This lever joins a drive wheel and a caster of a 1,000 kg carrier, so that both stay on an uneven floor. Datum is its pivot, a 30 mm pin with a collar, welded in. The drive's mounting pad, 100 mm long, has its top 61 mm above the pivot and is centred 250 mm ahead; the reducer below it reaches 55 mm behind that centre. The caster's pad, 92 mm long, has its top 42 mm up, 310 mm behind. At worst the wheel pushes up with 4.3 kN, 76 mm outboard of the lever, and the caster with 3.2 kN, up to 345 mm behind. Two 25 mm rubber buffers, their tops 39 mm below the pivot, stand 152 mm ahead and 110 mm behind. They must stop the swing at 2.25° wheel down and 3° caster down. 300 a year.

The pads lie well above the pivot and the buffers below it, so the lever is cranked. I cut it from 20 mm S355 plate by laser and bore only the pin's seat.

The outboard wheel twists the front end with 4.3 kN × 76 mm = 327 N m. The neck over the reducer is therefore 60 mm deep, which keeps the shear at 51 MPa, and its inside corners have 20 mm radii. The throat lies 75 mm behind the drive's centre, 20 mm clear of the reducer.

The highest plain bending is at the root of the caster's land, where the plate is 30 mm deep: 3.2 kN × 97 mm over 3,000 mm³ gives 103 MPa, against a yield of 345.

The underside is one flat, 32.5 mm below the pivot. At that depth it meets the rear buffer at 3° and the front one at 2.25°, so no separate stops are needed.

The model, in CadQuery:

```python
"""Rocker arm. Cranked lever about its pivot: the drive hangs under one end, a caster under the other.
The outboard wheel twists the crank, so its neck is deep and its inside corners are well rounded.
Drawn lying flat, with the pivot's axis through the origin: y is up, and the drive's end points to -x."""

import math
import cadquery as cq

PAD_T = 12
PLATE_T = 20
FACING = 1  # milled off the drive's pad
FACED_T = PAD_T - FACING
LEAD_IN = 0.5
SKIRT_Z = 30
BELLY_T = 6
BELLY_Z = SKIRT_Z + BELLY_T
WHEEL_D = 200
AXLE_Z = WHEEL_D / 2
PIVOT_Y = 250
PIVOT_Z = 105
SWING = 3
CRANK_DEEP, CRANK_R, CRANK_THROAT, CRANK_BACK = 60, 20, 75, (100, 175)  # a rocker's neck over its reducer; throat and back are measured from the axle
PIN_D = 30
BUFFER_D, BUFFER_H, BUFFER_AT = 25, 30, 110
ARM_SOLE = round((PIVOT_Z - BELLY_Z - BUFFER_H) * math.cos(math.radians(SWING)) - (BUFFER_AT + BUFFER_D / 2) * math.sin(math.radians(SWING)), 1)
CASTER_H = 135
REAR_CASTER_Y = 560
REDUCER_H = 110


def at(spots):
    """Picks the edges centred over any of the spots."""
    return lambda edge: any(math.hypot(edge.Center().x - x, edge.Center().y - y) < 0.01 for x, y in spots)


drive, caster = AXLE_Z + REDUCER_H / 2 + FACED_T - PIVOT_Z, CASTER_H + PAD_T - PIVOT_Z
wheel, tail = -PIVOT_Y, REAR_CASTER_Y - PIVOT_Y
throat, saddle = (wheel + CRANK_THROAT, drive), (wheel + CRANK_BACK[1], 34)
corners = [(wheel - 44, drive), throat, (throat[0], -ARM_SOLE), (BUFFER_AT + 20, -ARM_SOLE), (tail - 62, caster), (tail + 40, caster), (tail + 40, caster + 14),
           (tail - 62, caster + 30), (110, 34), saddle, (wheel + CRANK_BACK[0], drive + CRANK_DEEP), (wheel + 20, drive + CRANK_DEEP), (wheel - 44, drive + 16)]
arm = cq.Workplane("XY").polyline(corners).close().extrude(PLATE_T)
arm = arm.edges("|Z").filter(at([throat, saddle])).fillet(CRANK_R)
arm = arm.edges("|Z").filter(at([corner for corner in corners if corner not in (throat, saddle)])).fillet(5)
arm = arm.cut(cq.Workplane("XY").circle(PIN_D / 2).extrude(PLATE_T))
arm = arm.faces(">Z").edges("%CIRCLE").filter(at([(0, 0)])).chamfer(LEAD_IN)

result = arm
```
